- Joins a tubular handle of a bolt cutter to a jaw tail and to the opposite handle. Datum: the pivot between the handles; x forward along the handle, y outward.
- Jaw tail: 6.5 mm thick, eye radius 5.4 mm, on a 5.4 mm bolt at (0, 18.5) that grips 13.5 mm of fork.
- Handle pivot: a bush 9.4 mm in diameter and 6.3 mm long, in the opposite handle's 6.7 mm slot. That slot's cheeks swing past on both sides; its floor is 7.4 mm from the pivot.
- Tube: bore 12.88 × 8.11 mm, wide way along y, axis at y = 13, mouth at x = −38. Two dimples lock it, 56 mm inside.
- The handle must stop at 7° from the tool's middle plane.
- Loads: 8.4 kN between bolt and bush; 400 N along y at x = −216.
- 50,000 a year; outdoors.

The shape joins a fork, an eye and a spigot at different thicknesses, and it is heavily loaded, so it is drop forged in 42CrMo4 and hardened after machining.

The eye is faced to 6.5 mm to run in the opposite slot. The facing reaches 11.5 mm round the pivot and runs out along the fork's cheeks, so that the other handle's cheeks swing clear. The cut pushes bolt and bush towards each other, but no metal runs straight from hole to hole, as the facing and the fork's slot overlap there. The load goes round the slot's floor, 6.8 mm from the bolt, and bends the two cheeks, which are 10.7 mm deep there: 8400 × 6.8 / 130 mm³ = 439 MPa, about half the yield strength of the hardened steel.

The jaw fork has a 6.7 mm slot between 3.4 mm cheeks. Its floor is an arc of 25 mm radius, as a side cutter leaves it.

The spigot is 63 mm long and 0.3 mm free of the bore all round. Only two milled rails, 12.96 mm over, grip the tube, which saves machining the rest. The root, 12.3 × 7.5 mm with a 1.5 mm fillet, sees 400 × 178 / 157 mm³ = 453 MPa. A milled lug meets the middle plane at 7°.

The part in CadQuery (millimetres):

```python
"""Male knuckle."""

import cadquery as cq
from math import acos, atan2, cos, hypot, radians, sin

SPREAD = 28  # between the jaw bolts
TAIL = 53  # jaw bolt to lever bolt, along the tool
ARM = 18.5  # centre pivot to lever bolt, square to the handle
SHUT = 7
PLAY = 0.1  # in each pivot
LASH = PLAY / 2
DRAFT = 7  # of all forgings
JAW_T = 6.5
FORK_H, FORK_GAP, WEB_T, RIB_T, KNUCKLE_ROUND = 13.5, JAW_T + 2 * PLAY, 5, 8.5, 1
BOSS_R, CENTRE_R = 6, 7
LEVER_EYE, CENTRE_EYE = (0, ARM + LASH), (0, -LASH)
HANDLE_Y, SHOULDER_X, COLLAR_FROM, COLLAR_L, COLLAR_RAMP = 13, -38, 0.7, 2.5, 3.5
LUG_X, LUG_R, LUG_STOCK = -26.5, 3.7, 0.6
LUG_Y = (LUG_R - LUG_STOCK + LUG_X * sin(radians(SHUT))) / cos(radians(SHUT))
WEB = [(-7, 17, 2), (-34.5, 17, 2), (-33.5, 9.7, 3), (LUG_X, LUG_Y, LUG_R), (-17, 2.3, -4.5), (-7, 8, 2)]
RIB = [(-34.5, 18, 2.6), (-6, 19, 3)]
MALE_BOSS = [(0, ARM, BOSS_R), (-11, 19.7, 3), (-1.5, 16, 4.5)]
MALE_ARM = [(0, 0, CENTRE_R), (12, 9.5, -8), (0, 17, 4), (-6, 12, 2), (-11, 3.5, -4)]  # carries the centre eye
FORK_FLOOR_R, FORK_DEPTH, FORK_ANGLE = 25, 6.8, 40  # the male fork's floor, as a side cutter leaves it
FORK_FLOOR_CENTRE = (
    (FORK_FLOOR_R - FORK_DEPTH) * cos(radians(FORK_ANGLE)),
    ARM + (FORK_FLOOR_R - FORK_DEPTH) * sin(radians(FORK_ANGLE)),
)
BOSS_STOCK, BOSS_ROUND, EYE_FACED_R = 1, 2, 11.5
TRIM_Y, TRIM_ANGLE = 10.6, 30  # the male eye's facing runs out along the cheeks, so that the slot leaves no fins on them
SPIGOT_L, SPIGOT_POINT, SPIGOT_ROOM = 63, 1.5, 0.3  # as forged, it is free of the tube's bore by this room all round
ROOT_X, ROOT_R = 0.45, 1.5  # the tube's mouth seats on the spigot's root fillet
RAIL_T, RAIL_FROM, RAIL_STOCK, RAIL_GRIP = 3, 4.5, 1.1, 0.08  # a rail on each flash line, milled to a press fit in the tube
DIMPLE_X, DIMPLE_R, DIMPLE_DEPTH = 56, 3, 1.3  # two dimples under the grip lock the tube on
LEVER_HOLE = 5.5
BUSH_D = 9.5
TUBE_W, TUBE_H, TUBE_R = 15.875, 11.112, 4.5
TUBE_WALL = 1.5
RAILS_W = TUBE_W - 2 * TUBE_WALL + RAIL_GRIP


def tangents(arcs):
    """The straights (start, end) that lead from each arc to the next."""
    for (x0, y0, r0), (x1, y1, r1) in zip(arcs, arcs[1:]):
        out = atan2(y1 - y0, x1 - x0) - acos((r0 - r1) / hypot(x1 - x0, y1 - y0))
        yield (x0 + r0 * cos(out), y0 + r0 * sin(out)), (x1 + r1 * cos(out), y1 + r1 * sin(out))


def outline(arcs):
    """A closed wire that runs anticlockwise round the arcs, from tangent to tangent."""
    lines = list(tangents(arcs + arcs[:1]))
    plan = cq.Workplane("XY").moveTo(*lines[0][0])
    for (_, end), (start, _) in zip(lines, lines[1:] + lines[:1]):
        plan = plan.lineTo(*end).tangentArcPoint(start, relative=False)
    return plan.close()


def forged(plan, thickness, radius=KNUCKLE_ROUND):
    """A plan drafted both ways from the parting plane, with rounded edges."""
    return (
        plan.extrude(thickness / 2, taper=DRAFT)
        .faces(">Z").edges().fillet(radius)
        .mirror("XY", union=True)
    )


def tube_section(inset=0):
    """The flat-sided section of tube and collar; inset, that of a bore or the spigot."""
    return cq.Sketch().rect(TUBE_W - 2 * inset, TUBE_H - 2 * inset).vertices().fillet(TUBE_R - inset)


def dimples(inset):
    """The two balls that dent the tube's outside or, inset by the wall, its bore."""
    z = TUBE_H / 2 + DIMPLE_R - DIMPLE_DEPTH
    return cq.Workplane("XY").pushPoints([(-DIMPLE_X, 0, z), (-DIMPLE_X, 0, -z)]).sphere(DIMPLE_R + inset)


def spigot():
    """With its collar, rails and the dimples' seats."""
    under, y = TUBE_WALL + SPIGOT_ROOM, RAILS_W / 2 + RAIL_STOCK - RAIL_T / 2
    sections = [(-SPIGOT_L, under + SPIGOT_POINT), (SPIGOT_POINT - SPIGOT_L, under), (ROOT_X, under),
                (COLLAR_FROM, 0), (COLLAR_L, 0), (COLLAR_L + COLLAR_RAMP, COLLAR_RAMP)]
    rail = [(-RAIL_FROM - RAIL_T / 2, y), (10 - SPIGOT_L, y), (4 - SPIGOT_L, y - 2)]  # it ends in a lead-in
    rails = outline([(x, y, RAIL_T / 2) for x, y in rail] + [(x, -y, RAIL_T / 2) for x, y in rail[::-1]])
    return (
        cq.Workplane("YZ")
        .placeSketch(*[tube_section(inset).moved(cq.Location(cq.Vector(0, 0, x))) for x, inset in sections])
        .loft(ruled=True)
        .edges().filter(lambda e: abs(e.Center().x - ROOT_X) < 0.01).fillet(ROOT_R)
        .union(forged(rails, RAIL_T))
        .cut(dimples(TUBE_WALL))
    )


def milled_off():
    """The stock on the stop lug, whose flat lies in the tool's middle plane, and on both rails."""
    lug = (
        cq.Workplane("XY")
        .box(2 * LUG_R, LUG_R, FORK_H)
        .translate((LUG_X, -LUG_R / 2, 0))
        .rotate((0, 0, 0), (0, 0, 1), SHUT)
    )
    rails = (
        cq.Workplane("XY")
        .pushPoints([(SHOULDER_X - RAIL_FROM - SPIGOT_L / 2, HANDLE_Y + side * (RAILS_W + RAIL_T) / 2) for side in (1, -1)])
        .box(SPIGOT_L, RAIL_T, FORK_H)
    )
    return lug.union(rails)


def male_forging():
    """Spigot, web with its stop lug, and outer rib, behind the boss and the arm."""
    return (
        spigot().translate((SHOULDER_X, HANDLE_Y, 0))
        .union(forged(outline(WEB), WEB_T))
        .union(forged(outline(RIB), RIB_T))
        .union(forged(outline(MALE_BOSS), FORK_H + 2 * BOSS_STOCK, BOSS_ROUND))
        .union(forged(outline(MALE_ARM), JAW_T + 2 * BOSS_STOCK))
    )


both_sides = cq.Workplane("XY").pushPoints([(0, 0, JAW_T), (0, 0, -JAW_T)])
facing = both_sides.cylinder(JAW_T, EYE_FACED_R)
trim = (
    both_sides.box(ARM, TRIM_Y, JAW_T, centered=(False, False, True))
    .rotate((0, 0, 0), (0, 0, 1), TRIM_ANGLE)
)
fork_slot = cq.Workplane("XY").moveTo(*FORK_FLOOR_CENTRE).cylinder(FORK_GAP, FORK_FLOOR_R)

result = (
    male_forging()
    .cut(milled_off())
    .intersect(cq.Workplane("XY").box(4 * TAIL, 2 * SPREAD, FORK_H))
    .cut(facing)
    .cut(trim)
    .cut(fork_slot)
    .copyWorkplane(cq.Workplane("XY", origin=(0, 0, FORK_H)))
    .moveTo(*CENTRE_EYE).hole(BUSH_D)
    .moveTo(*LEVER_EYE).hole(LEVER_HOLE)
)
```
